It picks up single gemstones of 0.8 to 3 mm by vacuum, 0.8 bar below the air outside, and presses them into soft wax. The heaviest stone weighs under 0.05 g. The nozzle slides in a bush with a 4 mm bore that guides it from 13 to 33 mm above the tip. On the bush's upper end it must come to rest, in a chamber 6.8 mm wide and 5 mm high, under a spring 4.8 mm outside and 3.8 mm inside; from there it must be free to give way upwards by 2 mm. Spring and press put up to 4.1 N through it. A machine has four, so 800 a year, and clients will want spares.

The smallest stone sets the tip: 0.7 mm across lies within a 0.8 mm stone. A 0.4 mm bore leaves 0.15 mm of wall, and 4.1 N on that ring is 16 MPa. The suction is 0.126 mm² x 0.08 N/mm² = 0.010 N, twenty times the heaviest stone's weight.

A 0.4 mm drill shouldn't go deep, so the fine bore is only 3 mm long. From there a 2.8 mm bore runs to the top. Outside, the tip widens over the same 3 mm to a shank that slides in the 4 mm bush with 0.03 mm of play.

A collar 6.6 mm across and 3 mm thick rests on the bush and carries the spring. All of it is turned from 303 stainless, which cuts freely at these sizes and slides without a coat that could wear off.

The model, in CadQuery:

```python
"""Nozzle. Origin on its axis, 22 mm above the tip; z points up, from the tip to the collar."""

import cadquery as cq

REGISTER_PLAY = 0.03
BARREL_Z = 6
TIP_Z = -16
GLAND_L, COLLAR_D, COLLAR_T, NOZZLE_D = 11, 6.6, 3, 4

NOZZLE_BOTTOM, NOZZLE_TOP, NOZZLE_R = TIP_Z - BARREL_Z, GLAND_L + COLLAR_T, (NOZZLE_D - REGISTER_PLAY) / 2
NOZZLE_BORE, TIP_D, TIP_BORE, TIP_BORE_L = 2.8, 0.7, 0.4, 3  # the tip lies within a 0.8 stone, and its bore within that stone's table
NOZZLE_PROFILE = [(TIP_D / 2, NOZZLE_BOTTOM), (NOZZLE_R, NOZZLE_BOTTOM + TIP_BORE_L), (NOZZLE_R, GLAND_L), (COLLAR_D / 2, GLAND_L), (COLLAR_D / 2, NOZZLE_TOP)]


def make_nozzle():
    body = (
        cq.Workplane("XZ")
        .polyline([(0, NOZZLE_BOTTOM), *NOZZLE_PROFILE, (0, NOZZLE_TOP)])
        .close()
        .revolve(360, (0, 0), (0, 1))
    )
    bore = (
        cq.Workplane("XY", origin=(0, 0, NOZZLE_TOP))
        .circle(NOZZLE_BORE / 2)
        .extrude(-(NOZZLE_TOP - NOZZLE_BOTTOM - TIP_BORE_L))
    )
    tip_bore = (
        cq.Workplane("XY", origin=(0, 0, NOZZLE_BOTTOM))
        .circle(TIP_BORE / 2)
        .extrude(TIP_BORE_L)
    )
    return body.cut(bore).cut(tip_bore)


result = make_nozzle()
```
